A desk robot has a lopsided face, and this is the bigger of its two blue eyes. The owner turns it to change where the robot looks, and pulls it off to swap it.

Requirements, measured from the flat face it seats on, at the socket's axis:

- Socket: 6 mm across, 14.5 deep, square to the face, its entry flared by 0.5. Its diameter varies by about 0.1 mm from print to print.
- The other eye is 17.5 mm across, with its axis 21.2 mm away; the two must not touch.
- Turns without a stop, stays as set, and carries the figure's 0.5 N when it is lifted by this eye.
- Comes off with bare fingers.
- Takes a 25 N thumb from the side, 6 mm out from the face.
- 100 a year, indoors, up to 35 °C.

A dome 19.5 mm across is plainly bigger than its neighbour and still clears it by 2.7 mm. The pupil sits in a shallow recess 24 degrees off the axis, so a turn of the eye moves the gaze.

A solid peg would be loose or stuck with a 0.1 mm error. I make it 5.8 mm across and split its last 10 mm into two prongs, tapering from 2.3 to 1.4 mm, whose pads stand 0.15 mm into the bore. I estimate a pull-out force of 3 N, to be tested. The peg ends 0.5 mm short of the floor, so the flat back seats first.

The thumb puts 25 × 6 = 150 N·mm on the shank, or about 8 MPa; the prongs' share is to be tested. A 0.5 mm fillet eases its root and fits inside the socket's flare. Behind the rim, an undercut 1.5 mm deep takes a fingernail.

It is PLA, printed on its rim in fine layers, so that the prongs bend along the layers and the seat stays clear of support.

CAD program (build123d, mm):

```python
"""Large eye."""

from collections import namedtuple
from build123d import *

Plug = namedtuple("Plug", "bore depth length prong root tip")  # socket; peg's length; a prong's length and thicknesses
SMALL = Plug(6, 14.5, 14, 10, 2.3, 1.4)  # an eye's peg and its socket
PLAY = 0.2  # off the peg's diameter
GRIP = 0.15  # each pad is drawn this far into the bore: so far its prong is bent when it sits
PAD_L, PAD_RAMP = 0.6, 2  # the pad's crest, and the ramp behind it
NOSE, NOSE_L = 0.6, 1  # lead-in of the pad, about 30 degrees
LEAD_IN = 0.5  # peg tips and socket entries
ROOT_R = 0.5  # fillet at the root of an eye's peg, clear of the socket's lead-in
PEG_FLAT, FLAT_R = 0.4, 2  # off the top and bottom of a peg as it prints, lying, so that support stands on a flat
LARGE_EYE_D = 19.5
EYE_RIM = 1.3  # the widest line stands this far off the face
NAIL_GAP, NAIL_H = 1.5, 1  # undercut behind the rim, deep and high, for a fingernail
LARGE_SQUINT = 24
IRIS_D, IRIS_DEPTH = 5.6, 1.2
PUPIL_D = 3.8
DIMPLE_D = 1.4
ON_AXIS = (Align.CENTER, Align.CENTER, Align.MIN)


def padded_peg(plug):
    """A peg before it is slit, from the origin along +Z, with its lead-in, pads toward Y and flats toward X."""
    r, end, rise = (plug.bore - PLAY) / 2, plug.length, PLAY / 2 + GRIP
    crest = end - NOSE_L - PAD_L
    with BuildPart() as peg:
        Cylinder(r, end, align=ON_AXIS)
        chamfer(peg.edges().sort_by(Axis.Z)[-1], LEAD_IN)
        # A pad has the peg's own radius, set off to its side, so that it bears at its middle
        for side in (-1, 1):
            with BuildSketch(Plane.XZ.offset(side * rise)):
                Polygon((0, crest - PAD_RAMP), (r - NOSE, crest - PAD_RAMP), (r, crest), (r, crest + PAD_L), (r - NOSE, end),
                        (0, end), align=None)
            revolve(axis=Axis((0, -side * rise, 0), (0, 0, 1)))
        # The flats run out in a curve toward the root
        with BuildSketch(Plane.XZ):
            with Locations(*[(side * (2 * r - PEG_FLAT), end + ROOT_R) for side in (-1, 1)]):
                RectangleRounded(2 * r, 2 * end, FLAT_R)
        extrude(amount=r, both=True, mode=Mode.SUBTRACT)
    return peg.part


def forked_peg(plug):
    """For eyes: a plain shank with a root fillet, and beyond it two prongs with a round-ended slit between them."""
    blank, r = padded_peg(plug), (plug.bore - PLAY) / 2
    narrow, wide = r - plug.root, r - plug.tip
    fork = plug.length - plug.prong + narrow
    with BuildPart() as peg:
        add(blank)
        Cylinder(r + ROOT_R, ROOT_R, align=ON_AXIS)
        with Locations((0, 0, ROOT_R)):
            Torus(r + ROOT_R, ROOT_R, mode=Mode.SUBTRACT)
        with BuildSketch(Plane.YZ):
            Polygon((narrow, fork), (wide, plug.length), (-wide, plug.length), (-narrow, fork), align=None)
            with Locations((0, fork)):
                Circle(narrow)
        extrude(amount=plug.bore, both=True, mode=Mode.SUBTRACT)
    return peg.part


diameter = LARGE_EYE_D
squint = LARGE_SQUINT

r, pin = diameter / 2, forked_peg(SMALL)
iris = Plane(Pos(0, 0, EYE_RIM) * Rot(0, squint, 0)).offset(r - IRIS_DEPTH)
with BuildPart() as part:
    with BuildSketch(Plane.XZ):
        with BuildLine():
            Polyline((0, EYE_RIM + r), (0, 0), (r - NAIL_GAP, 0), (r - NAIL_GAP, NAIL_H), (r, EYE_RIM))
            RadiusArc((r, EYE_RIM), (0, EYE_RIM + r), -r)
        make_face()
    revolve(axis=Axis.Z)
    with Locations(iris):
        Cylinder(IRIS_D / 2, 2 * IRIS_DEPTH, align=ON_AXIS, mode=Mode.SUBTRACT)
        Sphere(PUPIL_D / 2)
    with Locations(iris.offset(PUPIL_D / 2)):
        Sphere(DIMPLE_D / 2, mode=Mode.SUBTRACT)
    add(pin, rotation=(180, 0, 0))

result = part.part
```
